Two cable swivels, one on a mast and one under a ceiling, must not turn endlessly or their leads would twist. Each has a fixed and a turning plate, whose facing surfaces lie 47 mm apart on the mast and 49 mm at the ceiling. Stops on a 170 mm radius shall stand on both plates and meet sideways; a single kind should serve all five places. The plates are 6, 8 and 10 mm thick, with 9 mm holes at these points, and can be reached from behind. A hand pushing the cable chain with 100 N, 1.96 m from the axis, puts 1,150 N on a stop. Indoors, dry; 300 a year.

Identical posts on both plates must overlap without reaching the opposite plate. A length of 28 mm does this: the posts overlap by 9 mm on the mast and by 7 at the ceiling, and leave 19 mm or more to the far face.

I turn them from C45 bar of 16 mm diameter. An M8 thread runs right through, so either end can go down, and a screw from behind the plate holds the post on its full face.

The force acts up to 24.5 mm above the foot: 1,150 x 24.5 = 28 N m. The section of 16 mm with its 8 mm bore has a modulus of 377 mm³, which makes 75 MPa; the tilt, over the foot's edge 7.5 mm from the axis, pulls the screw with 28 / 0.0075 = 3.7 kN. Two posts of this size limit a full turn to about ±175°. Ends are chamfered by 0.5 mm and the steel is blackened.

The part in build123d (millimetres):

```python
"""Swivel stop."""

from build123d import *

STOP_POST = {"Lift": (20, 40, 8), "Swivel": (16, 28, 8)}  # diameter, length, thread


def level(z):
    return Plane.XY.offset(z)


def outline(corners, plane=Plane.XY):
    """A sketch through corners (u, v) or (u, v, radius)."""
    way = 1 if sum(a[0] * b[1] - a[1] * b[0] for a, b in zip(corners, corners[1:] + corners[:1])) > 0 else -1
    with BuildSketch() as flat:
        with BuildLine():
            Polyline([c[:2] for c in corners[::way]], close=True)
        make_face()
        for c in corners:
            if len(c) > 2:
                fillet(flat.vertices().sort_by_distance((*c[:2], 0))[0], c[2])
    return plane * flat.face()


def spots(plane, points):
    return [plane.location * Pos(*p) for p in points]


def pins(plane, points, d, length, mode=Mode.ADD):
    """Cylinders that start on a plane and run along its normal, or against it if the length is negative."""
    with Locations(*spots(plane.offset(length / 2), points)):
        Cylinder(d / 2, abs(length), mode=mode)


def holes(plane, points, d, depth):
    pins(plane, points, d, depth, Mode.SUBTRACT)


def turned(profile, mode=Mode.ADD, arc=360):
    """Revolves corners (r, z) about z."""
    revolve(outline(profile, Plane.XZ), Axis.Z, arc, mode=mode)


CENTRE = [(0, 0)]


def sleeve(bore, outside, long):
    """The profile of a turned sleeve or rod with chamfered ends."""
    return [(bore / 2, 0), (outside / 2 - 0.5, 0), (outside / 2, 0.5), (outside / 2, long - 0.5), (outside / 2 - 0.5, long), (bore / 2, long)]


def stop_post(kind):
    d, long, _ = STOP_POST[kind]
    return sleeve(0, d, long)


kind = "Swivel"

_, long, thread = STOP_POST[kind]
with BuildPart() as part:
    turned(stop_post(kind))
    holes(level(0), CENTRE, thread, long)

result = part.part
```
